Above the centre pair of doors in a cupboard, something must bridge two posts 594 mm apart and carry the front edge of the top.

Datum: the door opening's upper edge, with heights upwards.
- The top's upper face is at 88 mm. Its front edge has a tongue 9 mm thick and 7.5 mm long, with its underside at 70 mm.
- The posts are 18 mm thick at the joint, with 8 mm dowel holes on their centreline at 15 and 58 mm.
- Mouldings are glued to the front from 38 mm up.
- The doors lap the lower 5 mm of the front and shut against it.
- Each door has a restraint cord, whose eye is screwed to the underside 212 mm from the middle with a 3 x 16 screw.
- A display case on the top puts up to 400 N on this edge. The doors below must not bind.

Yearly need: 300.

The doors shut just below, so stiffness comes first. A plain oak board, 18 mm thick and 88 mm high with the grain along it, fills the height between the opening and the top. Under 400 N it sags 5 × 400 × 594³ / (384 × 11,000 × 1.02 million) = 0.1 mm, which no door will notice.

It is sawn, planed and routed. A groove 8 mm deep and 9.2 mm high in the rear face takes the top's tongue and leaves 10 mm of wood in front for the mouldings to glue to. Each end has two dowel holes, 8 mm across and 17 mm deep; two of them keep the rail from twisting when a door hits it. Two 2.1 mm pilots in the underside, centred in the thickness, take the cord screws. The face is stained and varnished.

CAD program (OpenSCAD, mm):

```openscad
// Buffet front top rail.

$fn = 96;

HEAD = 665;
LID = 753;
TOP = 753;
RIDGE = 320;
FACET_POST = 23;
BOARD = 18;
FIT = 0.2;
TONGUE = 9;
GROOVE = 8;
DOOR_W = 300;
DOOR_GAP = 4;
FRONT = 2 * (RIDGE - FACET_POST);
PAIR = (DOOR_W + DOOR_GAP) / 2;
STAY_X = 60;
DOWEL_D = 8;
DOWEL_L = 32;
DOWEL_LOW = 15;
DOWEL_HIGH = 30;
SHORT = 16;
PILOT = 2.1;
DOWEL_HOLE = DOWEL_L / 2 + 1;

low = HEAD;
high = TOP;
eps = 0.01;

module rail() {
    translate([-FRONT / 2, 0, 0])
        cube([FRONT, BOARD, high - low]);
}

module panel_groove() {
    translate([-FRONT / 2 - eps, BOARD - GROOVE, LID - low - BOARD])
        cube([FRONT + 2 * eps, GROOVE + eps, TONGUE + FIT]);
}

module rail_dowels() {
    for (z = [DOWEL_LOW, high - low - DOWEL_HIGH])
        translate([-FRONT / 2 - eps, BOARD / 2, z])
            rotate([0, 90, 0])
                cylinder(d = DOWEL_D, h = DOWEL_HOLE + eps);
}

module stay_holes() {
    for (s = [-1, 1])
        translate([s * (PAIR + STAY_X), BOARD / 2, -eps])
            cylinder(d = PILOT, h = SHORT + eps);
}

difference() {
    rail();
    panel_groove();
    rail_dowels();
    mirror([1, 0, 0]) rail_dowels();
    stay_holes();
}
```
